In a flooded thruster this piece centres the rotor, which itself carries the propeller, and passes up to 50 N of pull from the rotor to a collar at 3,000 rpm in salt water; thrust the other way goes from the rotor straight into a bush. Measured from the rotor's outer face, the rotor's 5 mm bore is 5.9 mm deep, plastic bushes with 5.0 mm bores lie at 6 to 15 mm and 37 to 46 mm, and a 5 mm bore collar with an M3 set screw lies at 46.1 to 52.1 mm; a cover closes the space at 55 mm. The collar must come off for service, back over the same end, and 180 are made a year.

Salt water and plastic bushes ask for a smooth stainless surface, so I turn 316 bar and grind the journal.

The journal is 4.9 mm, which gives 0.1 mm of play in the bushes. The first 5.9 mm are 5.03 mm across and press into the rotor. The propeller's torque doesn't pass through here, so that fit only has to hold 50 N of pull and the bushes' friction. Across the journal, 50 N is under 3 MPa, and stiffness and handling set the diameter.

The length is 53 mm: it passes the collar by 0.9 mm and stays 2 mm short of the cover. Under the set screw is a flat 5 mm long and 0.45 mm deep. The burr that the screw raises stays below the round, so the collar slides off without scoring its bore. Both ends are chamfered 0.4 mm.

The part in FreeCAD (millimetres):

```python
"""Shaft. The rotor's seat is knurled, the journal ground. The rotor's outer face lies at z = -18, and z points to the collar."""

import FreeCAD as App
import Part
from FreeCAD import Vector

NOSE_SEAT = 26
STEM_Z = -10
ROTOR_Z = -18
SHAFT_D, SHAFT_PLAY, SHAFT_PRESS, SHAFT_TOP, SHAFT_FLAT, FLAT_W, END_PLAY = 5, 0.1, 0.03, 35, 2, 5, 0.1  # the play outlasts a bush closing and swelling by 0.06
BUSH_FLANGE_T = 2
COLLAR_L = 6
COLLAR_Z, THRUST_Z = NOSE_SEAT + BUSH_FLANGE_T + END_PLAY, STEM_Z - BUSH_FLANGE_T - END_PLAY
SET_SCREW_Z = COLLAR_Z + COLLAR_L / 2

journal = Part.makeCylinder((SHAFT_D - SHAFT_PLAY) / 2, SHAFT_TOP - THRUST_Z, Vector(0, 0, THRUST_Z))
seat = Part.makeCylinder((SHAFT_D + SHAFT_PRESS) / 2, THRUST_Z - ROTOR_Z, Vector(0, 0, ROTOR_Z))
shaft = journal.fuse(seat).removeSplitter()

ends = [e for e in shaft.Edges
        if min(abs(e.CenterOfMass.z - ROTOR_Z), abs(e.CenterOfMass.z - SHAFT_TOP)) < 1e-3]
shaft = shaft.makeChamfer(0.4, ends)

flat = Part.makeBox(SHAFT_D, SHAFT_D, FLAT_W, Vector(SHAFT_FLAT, -SHAFT_D / 2, SET_SCREW_Z - FLAT_W / 2))
shaft = shaft.cut(flat)

result = shaft
Part.show(result)
```
